We need the piece that joins a prosthetic foot's leaf spring to the shin; 300 a year. Datum: the ankle axis, with z = 0 at the base of the ankle joint and x forward.

Above sits a standard four-screw clamp. Its spherical seat has a radius of 25 mm, centred at z -16.5. Its four M8 screws slope 14 degrees, and their tips stand 7.5 mm from the axis at z 13.5. It must tilt 7 degrees each way, in a room 25.6 mm square and 20.5 mm high.

Behind and below lies the spring, 14 mm thick. Its face is upright at x -25, then turns through a 16 mm radius to run forward and down at 38 degrees; the two straights would meet at z -9. Two 9 mm holes cross it at y ±9, 14 mm down the slope from that point.

At each step 1,226 N pushes up 118 mm ahead of the axis. Expect sweat and damp.

The load puts 1,226 x 0.118 = 145 N m on the joint, through a neck that must be slim enough to tilt. I make the neck 12.9 mm square. Alone it would see 145,000 / 358 = 405 MPa, so the piece is hardened 420 stainless steel, and a 2.5 mm radius leads each face into the dome. At the neck's four corners the pyramid's 19.6 mm round cuts that radius off. Alone it would leave an upright wall up to 1 mm high, which meets the dome in a sharp corner, where a crack can start. So I turn a groove of 1 mm radius there, 0.6 mm deep, which runs smoothly into the dome. It lies inside the round, clear of the clamp at full tilt, and leaves the 12.9 mm square whole.

The faces above the neck are undercut by 14 degrees, square to the screws, so that tightening pulls the clamp down on the dome.

Below, a saddle 38 mm wide follows the spring's bend and backs its slope as far as 45 mm from the corner. The spring pries about the saddle's front end, 31 mm from the bolts: 1,226 x 107 / 31 = 4.2 kN, or 2.1 kN for each of two M8 threads. They are 14.5 mm deep.

Cut from bar, the hollow under the front lip would be mostly chips, so the blank is investment-cast. Dome, pyramid and threads are machined.

The part in CadQuery (millimetres):

```python
"""Foot adapter."""

import math
import cadquery as cq

DOME_R, DOME_CENTRE, DOME_D = 25, -16.5, 36
PYRAMID_AF, PYRAMID_D, PYRAMID_TOP, PYRAMID_LAND, UNDERCUT = 16.5, 19.6, 18.5, 2, 14
PYRAMID_ROOT = 2.5  # the neck bends at every step; its radius ends below the set screws' tips
CORNER_ROOT = 1  # a turned groove leads the neck's corners into the dome, inside PYRAMID_D, so that the clamp can tilt
ANKLE_Z = 100
BLADE_KNEE, BLADE_SLOPE, BLADE_BEND = (-25, 91), 38, 16
FOOT_BOLT_AT, FOOT_BOLT_Y, FOOT_THREAD_L, FOOT_DRILL_L = 14, 9, 14.5, 16.5
ADAPTER_HALF, ADAPTER_THROAT, ADAPTER_LIP = 19, 21, 3
ADAPTER_SEAT, ADAPTER_NOSE = 45, 1.5


def sin(angle):
    return math.sin(math.radians(angle))


def cos(angle):
    return math.cos(math.radians(angle))


def step(point, length, angle):
    return point[0] + length * cos(angle), point[1] + length * sin(angle)


def turned(point, angle, origin=(0, 0)):
    """A point given in a frame that stands at origin and leans back by angle."""
    return step(step(origin, point[0], angle), point[1], angle + 90)


def dome_z(diameter):
    return DOME_CENTRE + math.sqrt(DOME_R**2 - diameter**2 / 4)


NECK_Z = dome_z(PYRAMID_D)
NECK_HALF = PYRAMID_AF / 2 - (PYRAMID_TOP - PYRAMID_LAND - NECK_Z) * sin(UNDERCUT) / cos(UNDERCUT)


def shank(run, below=0):
    """A point on the spring's slope; like BLADE_KNEE, its z counts from the floor, ANKLE_Z below the base of the joint."""
    return turned((run, -below), -BLADE_SLOPE, BLADE_KNEE)


SIDES = (-1, 1)


def outline(points, origin=(0, 0, 0)):
    """A closed side view through points; a third number is the radius of the arc that ends there, positive anticlockwise."""
    wire = cq.Workplane("XZ", origin=origin).moveTo(*points[0])
    for point in points[1:]:
        if len(point) > 2:
            wire = wire.radiusArc(point[:2], -point[2])
        else:
            wire = wire.lineTo(*point)
    return wire.close()


def drilled(d, depth, thread_d, thread_depth):
    """A blind threaded hole down from z = 0, with the point of a 140 degree drill."""
    profile = [(0, 0), (0, -depth - d / 2 * sin(20) / cos(20)), (d / 2, -depth), (d / 2, -thread_depth),
               (thread_d / 2, -thread_depth), (thread_d / 2, 0)]
    return outline(profile).revolve(360, (0, 0, 0), (0, 1, 0))


GROOVE_TOP = NECK_Z + 2 * CORNER_ROOT * (NECK_Z - DOME_CENTRE) / DOME_R  # at this height the groove starts tangent to the dome
DOME_PROFILE = [(DOME_D / 2, 0), (DOME_D / 2, dome_z(DOME_D)), (PYRAMID_D / 2, NECK_Z, DOME_R), (PYRAMID_D / 2, GROOVE_TOP, -CORNER_ROOT), (PYRAMID_D / 2, PYRAMID_TOP), (0, PYRAMID_TOP)]


def pyramid_on_dome():
    pyramid = outline([(0, 0), *DOME_PROFILE]).revolve(360, (0, 0, 0), (0, 1, 0))
    flank = (
        outline(
            [(NECK_HALF, NECK_Z), (PYRAMID_D, NECK_Z), (PYRAMID_D, PYRAMID_TOP), (PYRAMID_AF / 2, PYRAMID_TOP), (PYRAMID_AF / 2, PYRAMID_TOP - PYRAMID_LAND)],
            origin=(0, PYRAMID_D, 0),
        )
        .extrude(2 * PYRAMID_D)
        .edges("<X")
        .fillet(PYRAMID_ROOT)
    )
    for k in range(4):
        pyramid = pyramid.cut(flank.rotate((0, 0, 0), (0, 0, 1), 90 * k))
    return pyramid


def adapter_saddle():
    top, back = ANKLE_Z, BLADE_KNEE[0]
    bend = BLADE_BEND * math.tan(math.radians(90 - BLADE_SLOPE) / 2)
    side_view = [(back, top), (back, BLADE_KNEE[1] + bend), (*shank(bend), BLADE_BEND), shank(ADAPTER_SEAT), (*shank(ADAPTER_SEAT + ADAPTER_NOSE, -ADAPTER_NOSE), ADAPTER_NOSE),
                 shank(ADAPTER_SEAT + ADAPTER_NOSE, -2 * ADAPTER_NOSE), (ADAPTER_HALF + 1, top - ADAPTER_LIP, -ADAPTER_THROAT), (ADAPTER_HALF + 1, top)]
    plan = (
        cq.Workplane("XY")
        .moveTo(back - 1, -ADAPTER_HALF)
        .lineTo(0, -ADAPTER_HALF)
        .threePointArc((ADAPTER_HALF, 0), (0, ADAPTER_HALF))
        .lineTo(back - 1, ADAPTER_HALF)
        .close()
        .extrude(-top)
    )
    return outline(side_view, origin=(0, ADAPTER_HALF, -top)).extrude(2 * ADAPTER_HALF).intersect(plan)


adapter = adapter_saddle().union(pyramid_on_dome())
bolt_x, bolt_z = shank(FOOT_BOLT_AT)
bolt_hole = drilled(6.8, FOOT_DRILL_L, 8, FOOT_THREAD_L).rotate((0, 0, 0), (0, 1, 0), BLADE_SLOPE - 180)
for side in SIDES:
    adapter = adapter.cut(bolt_hole.translate((bolt_x, side * FOOT_BOLT_Y, bolt_z - ANKLE_Z)))

result = adapter
```
